Two people lift a drained 62 kg door off its hinges, each with one handle: about 300 N straight up, gloved or bare-handed, a few times in the door's life. The same handles lift its cooling coil in the factory.

The handle stands on the door's inner face, on 1 mm washers. Behind the panel is a steel strip that can carry the load, but it is upright and only 22 mm wide. It has two 6.6 mm holes, one above the other, 120 mm apart; take the lower one as datum. Panel and strip together are 3 mm thick, and they can be reached from behind before the coil goes into the door.

With the door open, servers slide past 44 mm from the panel's face, so nothing may reach that far. The air is warm and dry. Quantity: 4,000 a year.

The narrow strip sets the handle upright, so the hand bears up against its upper leg. A bent rod does this with one piece: 10 mm stainless 304, which needs no coating that hands would wear off.

The feet are 120 mm apart, which leaves 110 mm between the legs for a hand. The rod's centreline stands 36 mm off its feet, so there are 31 mm behind the grip for knuckles. With the washer it reaches 42 mm from the panel, 2 mm short of the passing servers. Both bends have a 15 mm centreline radius.

Each end is drilled and tapped M5, 11 mm deep, and is screwed on from behind, so nothing projects on the hand's side.

If one leg took the whole load at its full height, it would see 300 x 36 = 10.8 N·m. Across the tapped end that is about 10,800 / 92 = 117 MPa, roughly half of the steel's yield.

The model, in FreeCAD:

```python
"""Handle. The origin is midway between the feet, on their end faces; y points up and z away from the door. The datum, the lower hole, is at y = -60."""

import math

import FreeCAD as App
import Part
from FreeCAD import Vector

HANDLE_FEET = (1140, 1260)
HANDLE_D = 10
HANDLE_R = 15
HANDLE_SPAN = HANDLE_FEET[1] - HANDLE_FEET[0]
HANDLE_H = 36
HANDLE_TAP = 11
HANDLE_DRILL = 15
POINT = 0.3  # height of a drill's point, for each mm of its diameter

end = HANDLE_SPAN / 2
bend = end - HANDLE_R
low = HANDLE_H - HANDLE_R
mid = HANDLE_R * math.sqrt(0.5)

HANDLE_PATH = Part.Wire([
    Part.LineSegment(Vector(0, -end, 0), Vector(0, -end, low)).toShape(),
    Part.Arc(Vector(0, -end, low), Vector(0, -bend - mid, low + mid), Vector(0, -bend, HANDLE_H)).toShape(),
    Part.LineSegment(Vector(0, -bend, HANDLE_H), Vector(0, bend, HANDLE_H)).toShape(),
    Part.Arc(Vector(0, bend, HANDLE_H), Vector(0, bend + mid, low + mid), Vector(0, end, low)).toShape(),
    Part.LineSegment(Vector(0, end, low), Vector(0, end, 0)).toShape(),
])

section = Part.Wire([Part.Circle(Vector(0, -end, 0), Vector(0, 0, 1), HANDLE_D / 2).toShape()])
piece = HANDLE_PATH.makePipeShell([section], True, False, 1)

# M5
hole = Part.makeCylinder(5 / 2, HANDLE_TAP).multiFuse([
    Part.makeCylinder(4.2 / 2, HANDLE_DRILL),
    Part.makeCone(4.2 / 2, 0, POINT * 4.2, Vector(0, 0, HANDLE_DRILL)),
]).removeSplitter()
for y in (-HANDLE_SPAN / 2, HANDLE_SPAN / 2):
    piece = piece.cut(hole.translated(Vector(0, y, 0)))

result = piece
Part.show(result)
```
